This cover closes the top of a robot's torso and carries its head, which weighs 40 g and gets knocked when the robot falls. Heights count from the flat top of two upright frames whose outer faces are 37 mm apart; toward the shoulders the frames rise to 3.4 mm. Each frame takes one 2.2 mm tapping screw, 13.5 mm before or behind the centre. The head's underside lies at 8 mm. Its front half has four screw bosses that meet a face 8.8 mm ahead of the centre, 5.6 mm to either side, at 14.5 and 23.5 mm height, and a driver can reach them only from behind. A lead with a plug of 7.8 by 4.5 mm must pass from the controller on the torso's back, over the deck, into the head. The deck also offers six free holes for M2 screws, in two rows 16 mm to either side of the centre, at the kit's pitch of 8 mm. The yearly number is 3,000.

One moulding does both jobs: a roof 2 mm thick that follows the frames, and a hollow neck of 22 by 18 mm. It is ABS, painted silver. A slide forms the holes in the neck.

The head hangs on the neck's front wall, which is 2.4 mm thick and stands its full height. The rear wall is cut down to a low sill, so a driver passes over it straight to all four screws. Between them the side walls slope from front to back as gussets, which hold the front wall against a knock.

A window of 5.2 by 9 mm between the screws lets the plug through on edge. At the shoulders the roof's underside lies 4 mm up, 0.6 mm clear of the frames, so the deck bears on their flat middle, where its two screws pull it down.

The model, in CadQuery:

```python
"""Shoulder deck: x across, -y to the front, z up. The frames' flat top, from which the brief counts heights, lies at z = 139."""

import math
import cadquery as cq

DRAFT = 0.6
GRID = 8  # hole pitch of the kit
M2_HOLE = 2.3
TAP_HOLE = 2.6
ROW_X = 13.5
FRAME_OUT = 18.5
DECK_Z, DECK_T, DECK_PAD = 141, 2, 1
DECK_HOLES = [(way * 2 * GRID, y) for way in (1, -1) for y in (-GRID, 0, GRID)]
DECK_EDGE = [(18, DECK_Z), (31, 145), (42, 145), (47.5, 139), (47.7, 134)]
NECK_W, NECK_D, HEAD_Z = 22, 18, 147
NECK_WALL, NECK_WINDOW, NECK_WINDOW_Z, NECK_SILL = 2.4, (5.2, 9), 8, 3  # the driver passes over the rear wall's sill
NECK_SLOPE = [(NECK_D / 2, 2), (-4, 20)]  # its side walls are gussets; heights above the head's underside
NECK_SCREWS = [(x, z) for x in (-5.6, 5.6) for z in (6.5, 15.5)]


def both_halves(half):
    return [*half, *[(-u, v) for u, v in reversed(half)]]


def rectangle(width, depth, radius=0):
    sketch = cq.Sketch().rect(width, depth)
    return sketch.vertices().fillet(radius).reset() if radius else sketch


def drafted(width, depth, start, end, radius=0, angle=DRAFT):
    """A rectangle that narrows by the draft angle from start to end."""
    lean = (end - start) * math.tan(math.radians(angle))
    first = rectangle(width, depth, radius)
    last = rectangle(width - 2 * lean, depth - 2 * lean, radius and max(radius - lean, 0.3))
    return (
        cq.Workplane("XY", origin=(0, 0, start))
        .placeSketch(first, last.moved(cq.Location(cq.Vector(0, 0, end - start))))
        .loft(ruled=True)
    )


def rounds(spots, diameter, start, end):
    """Upright holes from start to end."""
    return cq.Workplane("XY", origin=(0, 0, start)).pushPoints(spots).circle(diameter / 2).extrude(end - start)


def neck_notch():
    notch = drafted(NECK_W - 5.5, 6, HEAD_Z + NECK_SILL, HEAD_Z + NECK_SILL + 7, angle=-3)
    return notch.translate((0, NECK_D / 2 - 1, 0))


# the side walls run on below the deck's edge and are trimmed there
roof = both_halves([*DECK_EDGE[:-1], (DECK_EDGE[-1][0] + 0.4, 124)])
deck = cq.Workplane("XZ").polyline(roof).close().extrude(FRAME_OUT, both=True).edges("|Y").fillet(3)
hollow = (
    cq.Workplane("XZ")
    .polyline(roof)
    .close()
    .offset2D(-DECK_T, "intersection")
    .extrude(FRAME_OUT, both=True)
    .edges("|Y")
    .fillet(1.5)
)
deck = deck.cut(hollow).intersect(drafted(100, 2 * FRAME_OUT - 0.2, DECK_EDGE[-1][1], HEAD_Z + 2))
deck = deck.union(drafted(NECK_W + 6, 2 * FRAME_OUT - 1.5, DECK_Z, DECK_Z + DECK_PAD, radius=3, angle=20))

low, high = [(y, HEAD_Z + z) for y, z in NECK_SLOPE]
deck = deck.union(drafted(NECK_W, NECK_D, DECK_Z - DECK_T, high[1], radius=2))
slope = cq.Workplane("YZ").polyline([low, high, (low[0], high[1])]).close().extrude(NECK_W, both=True)
deck = deck.cut(slope)
deck = deck.cut(drafted(NECK_W - 4, NECK_D - 2 * NECK_WALL, DECK_Z - DECK_T, high[1], radius=1))
deck = deck.cut(neck_notch())

deck = deck.cut(rounds(DECK_HOLES, M2_HOLE, DECK_Z - DECK_T - 1, DECK_Z + 1))
screws = (
    cq.Workplane("XZ")
    .pushPoints([(x, HEAD_Z + z) for x, z in NECK_SCREWS])
    .circle(TAP_HOLE / 2)
    .extrude(NECK_D)
)
deck = deck.cut(screws)
window = (
    cq.Workplane("XZ")
    .center(0, HEAD_Z + NECK_WINDOW_Z)
    .rect(*NECK_WINDOW)
    .extrude(NECK_D)
    .edges("|Y")
    .fillet(1)
)
deck = deck.cut(window)  # the eyes' lead and its plug pass here
deck = deck.cut(rounds([(0, -ROW_X), (0, ROW_X)], TAP_HOLE, DECK_Z - DECK_T, DECK_Z + DECK_PAD))

result = deck
```
